Oil in an underwater thruster swells and shrinks, and a piston under a rolling diaphragm follows it by 6 mm each way while passing on the push of a spring. The diaphragm is 0.5 mm thick and made for a 33 mm piston in a 38 mm cylinder. In the middle of the stroke the piston's top lies in the plane where the diaphragm is clamped. From that plane downward the fold then reaches 6.2 mm, the cylinder's floor lies at 18 mm, and the spring, 20 mm outside, stands at 19.5 mm and must be 17 mm long there. The fold moves half as far as the piston. Spring force is up to 27 N; seawater at up to 3 MPa surrounds the part and must get past it freely. 400 a year are wanted.

Pressure is the same all round, so only the spring loads this part, and I can choose for sliding and salt water. Acetal slides on steel without grease and can't corrode. At 400 a year it is turned from bar, without a mould.

The top is 33 mm across with a 1.5 mm rounded corner, so that the fabric isn't creased. The piston is 12 mm long, which leaves exactly 6 mm to the cylinder's floor, where it stops. The spring's length asks for a seat 2.5 mm under the top, so a 21 mm pocket, 9.5 mm deep, takes it and keeps it centred.

A diaphragm alone lets a piston tilt. A rim of 37.6 mm, 2 mm high at the bottom, guides it with 0.2 mm a side, and the water passes through that gap. With the piston at its highest the fold comes 3 mm closer to the rim and still clears it by 0.8 mm.

The model, in build123d:

```python
"""Compensator piston."""

from build123d import *

PISTON_D, PISTON_L, PISTON_CROWN, PISTON_CORNER = 33, 12, 2.5, 1.5
PISTON_RIM_D, PISTON_RIM_L = 37.6, 2  # guides the piston behind the fold, and lets the water by
SPRING_SEAT_D = 21
DOWN = (Align.CENTER, Align.CENTER, Align.MAX)


def section(profile):
    """The half section of a round piece, to revolve about z."""
    with BuildSketch(Plane.XZ, mode=Mode.PRIVATE) as half:
        with BuildLine():
            Polyline(*[(p[0] / 2, p[1]) for p in profile], close=True)
        make_face()
        for d, z, radius in (p for p in profile if len(p) == 3):
            fillet(half.vertices().sort_by_distance((d / 2, z, 0))[0], radius)
    return half.sketch


PISTON_OUTSIDE = [(PISTON_RIM_D - 1, -PISTON_L), (PISTON_RIM_D, 0.5 - PISTON_L), (PISTON_RIM_D, PISTON_RIM_L - PISTON_L), (PISTON_D, PISTON_RIM_L - PISTON_L), (PISTON_D, 0, PISTON_CORNER)]

with BuildPart() as piston:
    revolve(section([(0, -PISTON_L), *PISTON_OUTSIDE, (0, 0)]), Axis.Z)
    with Locations((0, 0, -PISTON_CROWN)):
        Cylinder(SPRING_SEAT_D / 2, PISTON_L, align=DOWN, mode=Mode.SUBTRACT)

result = piston.part
```
